Operators close a shut-off valve with this wheel, using both hands, often with wet gloves. It needs 14 Nm in normal use and must take 24 Nm; the total pull at the rim should stay under 250 N. Nothing may reach beyond 180 mm across.

It sits on a brass hexagon, 27.5 mm across flats and 16 mm long from the shoulder that the hub rests on. A lock nut, 36 mm across flats, clamps the hub 17.5 mm above that shoulder with about 7 kN. Under the hub lies a 45 mm washer, on which the hub turns and pulls with up to 4 kN when the valve opens. The rim needs a flat place for marking. Plan on 6,000 a year from an iron foundry.

At 14 Nm a 250 N pull needs at least 56 mm of radius. I make the wheel 160 mm across with a 16 mm round rim, so the hands pull at 72 mm and need 194 N.

Grey iron, sand cast flat, is the cheap way to a rim, spokes and hub in one piece. The mould parts in the rim's middle plane. Three spokes, 24 mm wide in a 10 mm web, join rim and hub, with rounded edges. Ten small bumps stand 1 mm proud under the rim to give wet gloves a grip, and a flat on top of the rim takes the marking.

The hub is 48 mm across at the middle plane and 46 mm at its underside, which covers the washer. That leaves 8 mm of iron outside the hexagon's corners, and 7 mm at the underside. Both its faces are machined, 17.5 mm apart. The hole is drilled and then broached to 27.6 mm, a slip fit on the brass.

The model, in FreeCAD:

```python
"""Handwheel. Heights are from the rim's middle plane, 8 mm above the shoulder that the hub rests on."""

import math

import FreeCAD as App
import Part
from FreeCAD import Vector

FILLET = 3
EDGE = 1.5
PLAY = 0.1  # slip fit on the hexagon, across flats
DRIVE_AF = 27.5
WHEEL_D, RIM_D, WEB_T, WEB_ROUND = 160, 16, 10, 4
HUB_D, HUB_UNDER, HUB_OVER, HUB_FILLET, HUB_PILOT = 48, 8, 9.5, 2.5, 28
SPOKES, SPOKE_W, OPENING_R, OPENING_CORNER = 3, 24, 58, 8
PAD_W, PAD_END, PAD_TOP, PAD_UNDER_END, PAD_UNDER, PAD_DRAFT = 21, 48, 6, 38, 7.5, 8
GRIPS, GRIP_R, GRIP_PROUD, GRIP_FROM = 10, 6, 1, 23
FLAT_FROM, FLAT_ARC, FLAT_TOP = -8, 44, 6
ORIGIN, Z = Vector(0, 0, 0), Vector(0, 0, 1)


def corner_arc(centre, start, end):
    """The short arc about centre from start to end."""
    way = (start - centre) + (end - centre)
    middle = centre + way * ((start - centre).Length / way.Length)
    return Part.Arc(start, middle, end).toShape()


def rim_and_web(rim_r):
    """Solid disc with the round rim, filleted where they meet."""
    half = WEB_T / 2
    bead_r = RIM_D / 2
    x = rim_r - math.sqrt((bead_r + FILLET) ** 2 - (half + FILLET) ** 2)
    rim = Vector(rim_r, 0, 0)
    over, under = Vector(x, 0, half + FILLET), Vector(x, 0, -half - FILLET)
    touch_over = rim + (over - rim) * (bead_r / (bead_r + FILLET))
    touch_under = rim + (under - rim) * (bead_r / (bead_r + FILLET))
    web_over, web_under = Vector(x, 0, half), Vector(x, 0, -half)
    section = Part.Wire([
        Part.makePolygon([web_under, Vector(0, 0, -half), Vector(0, 0, half), web_over]),
        corner_arc(over, web_over, touch_over),
        Part.Arc(touch_over, Vector(rim_r + bead_r, 0, 0), touch_under).toShape(),
        corner_arc(under, touch_under, web_under),
    ])
    return Part.Face(section).revolve(ORIGIN, Z, 360)


def spoke_side(start, first_centre, a, b, last_centre, end):
    """Straight side of a spoke with the rounded corner at each end."""
    return [corner_arc(first_centre, start, a), Part.makeLine(a, b), corner_arc(last_centre, b, end)]


def spoke_opening():
    """Cutter for the opening between the first two spokes."""
    inner_r = HUB_D / 2 - WEB_ROUND
    side = SPOKE_W / 2
    y = side + OPENING_CORNER
    inner = Vector(math.sqrt((inner_r + OPENING_CORNER) ** 2 - y ** 2), y, 0)
    outer = Vector(math.sqrt((OPENING_R - OPENING_CORNER) ** 2 - y ** 2), y, 0)
    near = [
        inner * (inner_r / inner.Length), inner, Vector(inner.x, side, 0),
        Vector(outer.x, side, 0), outer, outer * (OPENING_R / outer.Length),
    ]
    turn = App.Rotation(Z, 360 / SPOKES)
    far = [turn.multVec(Vector(p.x, -p.y, 0)) for p in near]
    middle = App.Rotation(Z, 180 / SPOKES).multVec(Vector(1, 0, 0))
    outline = Part.Wire(
        spoke_side(*near)
        + [Part.Arc(near[-1], middle * OPENING_R, far[-1]).toShape()]
        + spoke_side(*reversed(far))
        + [Part.Arc(far[0], middle * inner_r, near[0]).toShape()]
    )
    face = Part.Face(outline)
    face.translate(Vector(0, 0, -WEB_T))
    return face.extrude(Vector(0, 0, 2 * WEB_T))


def hub_blank():
    """Solid hub with a barrelled side and a rounded top edge."""
    low = Vector(HUB_D / 2 - 1, 0, -HUB_UNDER)
    waist = Vector(HUB_D / 2, 0, 0)
    barrel = Part.Arc(low, waist, Vector(HUB_D / 2 - 1, 0, HUB_OVER)).toShape().Curve
    centre, radius = barrel.Center, barrel.Radius
    z = HUB_OVER - EDGE
    corner = Vector(centre.x + math.sqrt((radius - EDGE) ** 2 - (z - centre.z) ** 2), 0, z)
    top = Vector(corner.x, 0, HUB_OVER)
    side = centre + (corner - centre) * (radius / (radius - EDGE))
    section = Part.Wire([
        Part.makePolygon([low, Vector(0, 0, -HUB_UNDER), Vector(0, 0, HUB_OVER), top]),
        corner_arc(corner, top, side),
        Part.Arc(side, waist, low).toShape(),
    ])
    return Part.Face(section).revolve(ORIGIN, Z, 360)


def pad_outline(end, inset, z):
    """Rounded rectangle from the wheel's axis to end, drawn in by inset."""
    x, y = end - EDGE, PAD_W / 2 - EDGE
    centres = [(x, y), (EDGE, y), (EDGE, -y), (x, -y)]
    arcs = [
        Part.makeCircle(EDGE - inset, Vector(cx, cy, z), Z, 90 * i, 90 * (i + 1))
        for i, (cx, cy) in enumerate(centres)
    ]
    edges = []
    for i, arc in enumerate(arcs):
        following = arcs[(i + 1) % 4]
        edges += [arc, Part.makeLine(arc.Vertexes[-1].Point, following.Vertexes[0].Point)]
    return Part.Wire(edges)


def wheel_casting():
    """Rim, web and spokes round a solid hub, parted in the middle of the rim."""
    rim_r = (WHEEL_D - RIM_D) / 2
    opening = spoke_opening()
    wheel = rim_and_web(rim_r)
    for i in range(SPOKES):
        wheel = wheel.cut(opening.rotated(ORIGIN, Z, i * 360 / SPOKES))
    wheel = wheel.makeFillet(WEB_ROUND, [
        e for e in wheel.Edges
        if abs(abs(e.CenterOfMass.z) - WEB_T / 2) < 0.001
        and all(math.hypot(v.X, v.Y) < OPENING_R + 0.1 for v in e.Vertexes)
    ])

    wheel = wheel.fuse(hub_blank())
    # where the spokes run into the hub
    wheel = wheel.makeFillet(HUB_FILLET, [
        e for e in wheel.Edges
        if all(math.hypot(v.X, v.Y) < HUB_D / 2 + 0.5 and abs(v.Z) < WEB_T / 2 + 0.01 for v in e.Vertexes)
    ])

    # finger grips
    grip = Part.makeSphere(GRIP_R)
    grip.Placement = App.Placement(
        Vector(rim_r, 0, GRIP_R - RIM_D / 2 - GRIP_PROUD),
        App.Rotation(Vector(1, 0, 0), 90) * App.Rotation(Z, 90),
    )
    wheel = wheel.fuse([grip.rotated(ORIGIN, Z, GRIP_FROM + i * 360 / GRIPS) for i in range(GRIPS)])

    # pads on one spoke, fettled smooth, and the marking flat on the rim beside it
    for end, height in ((PAD_END, PAD_TOP), (PAD_UNDER_END, -PAD_UNDER)):
        inset = abs(height) * math.tan(math.radians(PAD_DRAFT))
        pad = Part.makeLoft([pad_outline(end, 0, 0), pad_outline(end, inset, height)], True, True)
        wheel = wheel.fuse(pad)
    flat = Part.Face(Part.makePolygon([
        Vector(rim_r - RIM_D, 0, FLAT_TOP),
        Vector(rim_r + RIM_D, 0, FLAT_TOP),
        Vector(rim_r + RIM_D, 0, FLAT_TOP + RIM_D),
        Vector(rim_r - RIM_D, 0, FLAT_TOP + RIM_D),
        Vector(rim_r - RIM_D, 0, FLAT_TOP),
    ])).revolve(ORIGIN, Z, FLAT_ARC)
    return wheel.cut(flat.rotated(ORIGIN, Z, FLAT_FROM))


wheel = wheel_casting()

# broached to fit the brass hexagon
corner_r = (DRIVE_AF + PLAY) / 2 / math.cos(math.radians(30))
hexagon = Part.Face(Part.makePolygon([
    Vector(corner_r * math.cos(math.radians(60 * i)), corner_r * math.sin(math.radians(60 * i)), -RIM_D)
    for i in range(6)
] + [Vector(corner_r, 0, -RIM_D)]))
wheel = wheel.cut(Part.makeCylinder(HUB_PILOT / 2, 2 * RIM_D, Vector(0, 0, -RIM_D)))
wheel = wheel.cut(hexagon.extrude(Vector(0, 0, 2 * RIM_D)))

result = wheel
Part.show(result)
```
